A painted sheet-steel wiring box at the foot of a robot is closed by a screwed hood. Dust and mop water must stay out. Design the seal between them.

- Box top, from its centre: 146 mm (x) by 370 mm (y).
- Along both long edges runs a flat lip 20 mm wide, its outer edge bent at 4 mm radius.
- At both short ends there is only the 3 mm edge of a welded plate to seal on.
- The hood's side walls, at the box's short ends, stop it 2 mm above the box top. Between them its 2 mm sheet bows if a screw is tightened hard.
- Six M4 screws pass at x = ±61, y = 0 and ±150.
- The space between the lips is needed for wiring.
- The sheet is thin and not quite flat, so the seal must close with little force.

Need: 300 a year.

A 2 mm gap, thin sheet and light closing force call for a soft seal. Closed-cell EPDM foam, 3 mm thick, is squeezed by a third in that gap. It follows uneven sheet without bowing the hood, and its closed cells do not soak up water.

The gasket is a single frame, 142 × 370 mm, with no joints at the corners. The long sides are 18 mm wide. They start 2 mm in from the box's edge, where the bend falls away, and end level with the lips' inner edge, so the wiring space stays open.

At the short ends the frame is 12 mm wide, although only 3 mm of plate edge lies under it. The extra width keeps the foam from slipping off that edge.

Six 4.5 mm holes clear the screws and locate the frame. The four outer screws are tightened only until the hood's side walls stand firm, the middle two only until its top lies flat between them, and threadlocker holds them all there. Turned harder, they would bow the hood and crush the foam around them. A steel-rule die cuts it in one stroke.

CAD program (CadQuery, mm):

```python
"""Hood gasket, drawn unsqueezed. The box top's centre is at x = 420, y = 0, z = 0."""

import cadquery as cq

CLEARANCE = {3: 3.4, 4: 4.5, 5: 5.5, 6: 6.6, 8: 9, 10: 11, 12: 13.5, 16: 17.5, 20: 22}


def oblong(u0, u1, v0, v1, thick, radius):
    return (
        cq.Workplane("XY")
        .center((u0 + u1) / 2, (v0 + v1) / 2)
        .rect(u1 - u0, v1 - v0)
        .extrude(thick)
        .edges("|Z")
        .fillet(radius)
    )


PLATE_THICK = 3
BOX_FRONT = 347
BOX_BACK = 493
BOX_WIDE = 182
BOX_LIP = 20
BOX_OUT = BOX_WIDE + PLATE_THICK
HOOD_GASKET_THICK = 3
HOOD_SCREWS = [(x, y) for x in (BOX_FRONT + 12, BOX_BACK - 12) for y in (-150, 0, 150)]

gasket = oblong(BOX_FRONT + 2, BOX_BACK - 2, -BOX_OUT, BOX_OUT, HOOD_GASKET_THICK, 3)
window = oblong(BOX_FRONT + BOX_LIP, BOX_BACK - BOX_LIP, 12 - BOX_OUT, BOX_OUT - 12, HOOD_GASKET_THICK, 6)
holes = (
    cq.Workplane("XY")
    .pushPoints(HOOD_SCREWS)
    .circle(CLEARANCE[4] / 2)
    .extrude(HOOD_GASKET_THICK)
)

result = gasket.cut(window).cut(holes)
```
